This is the floor of a tipping soil hopper that carries 30 kg of abrasive soil at 1.5 t/m³, up to 250 mm deep. The hopper empties over the rear end.

Take the fold line at the foot of the long rear run as datum. The upper face runs 615 mm rearwards from it. Forwards it runs 268 mm, turned up 35° from the long run's line; then 45 mm, turned 53° further; then 220 mm, turned another 54°, to the front lip.

Two side walls, 1.5 mm thick and 264 mm apart inside, stand on the upper face and are joined to it from outside. On the rear run they end 464 mm from the datum; beyond that the floor is an open chute.

A flat liner lies on the rear run. Its seven M4 screws are at 25 mm (centre and ±100), 280 mm (±100) and 575 mm (±70). Two floors are needed a year.

One folded sheet gives the soil no seams to catch on along the bottom. The material is 5052-H32, which folds and welds well, cut by laser and bent three times at 6 mm inside radius.

Thickness follows from the soil. At 250 mm depth it presses with 0.0037 N/mm². A strip spanning 264 mm between the walls carries 0.0037 × 264² / 8 = 32 N mm per millimetre of width. In 1.5 mm sheet that is 6 × 32 / 1.5² = 85 MPa at mid-span, well below the sheet's yield.

The floor is 270 mm wide. It stands 1.5 mm beyond each wall's outer face, which gives the outside weld a ledge and takes up small errors in the folds.

The chute's two corners are rounded to 70 mm. Seven 4.5 mm holes take the liner's screws. The whole blank weighs about 1.25 kg.

CAD program (CadQuery, mm):

```python
"""Tub floor."""

import math
import cadquery as cq

CLEAR = {3: 3.4, 4: 4.5, 5: 5.5, 6: 6.6, 8: 9}  # clearance holes, ISO 273


def polar(length, angle, start=(0, 0)):
    return (start[0] + length * math.cos(math.radians(angle)), start[1] + length * math.sin(math.radians(angle)))


def heading(a, b):
    return math.degrees(math.atan2(b[1] - a[1], b[0] - a[0]))


def about(origin, points, angle=0):
    """Side-view points as seen from an origin whose x runs at an angle."""
    return [polar(math.dist(origin, p), heading(origin, p) - angle) for p in points]


TUB_U = 132
TUB_T = 1.5
TUB_LAND = 1.5
TUB_BEND_R = 6
CHUTE_R = 70
TUB = [(-125, 785), (-228, 590), (-208, 550), (55, 500), (615, 754)]  # the floor's upper face, from the front lip to the chute
LINER_SCREWS = [(25, -100), (25, 0), (25, 100), (280, -100), (280, 100), (575, -70), (575, 70)]


def turns(points):
    """The angle through which a line turns left at each inner point."""
    return [(heading(b, c) - heading(a, b) + 180) % 360 - 180 for a, b, c in zip(points, points[1:], points[2:])]


def folded(points, thickness, radius):
    """Corners of a folded sheet's section: one face runs through the points, and the metal lies to its right."""
    angles = [0, *turns(points), 0]
    ways = [heading(a, b) for a, b in zip(points, points[1:])]
    face = [(*p, a and radius + thickness * (a < 0)) for p, a in zip(points, angles)]
    back = [(*polar(thickness / math.cos(math.radians(a / 2)), way + a / 2 - 90, p), a and radius + thickness * (a > 0))
            for p, a, way in zip(points, angles, ways[:1] + ways)]
    return face + back[::-1]


TUB_HALF = TUB_U + TUB_T + TUB_LAND
TUB_FLOOR = about(TUB[3], TUB, heading(TUB[3], TUB[4]))  # the long slope lies along x

corners = folded(TUB_FLOOR, TUB_T, TUB_BEND_R)
floor = (
    cq.Workplane("XZ")
    .workplane(offset=-TUB_HALF)
    .polyline([(x, z) for x, z, r in corners])
    .close()
    .extrude(2 * TUB_HALF)
)
for x, z, r in corners:
    if r:
        floor = floor.edges(cq.selectors.NearestToPointSelector((x, 0, z))).fillet(r)

floor = floor.edges("|Z and >X").fillet(CHUTE_R)
floor = floor.cut(cq.Workplane("XY").pushPoints(LINER_SCREWS).circle(CLEAR[4] / 2).extrude(-TUB_T))

result = floor
```
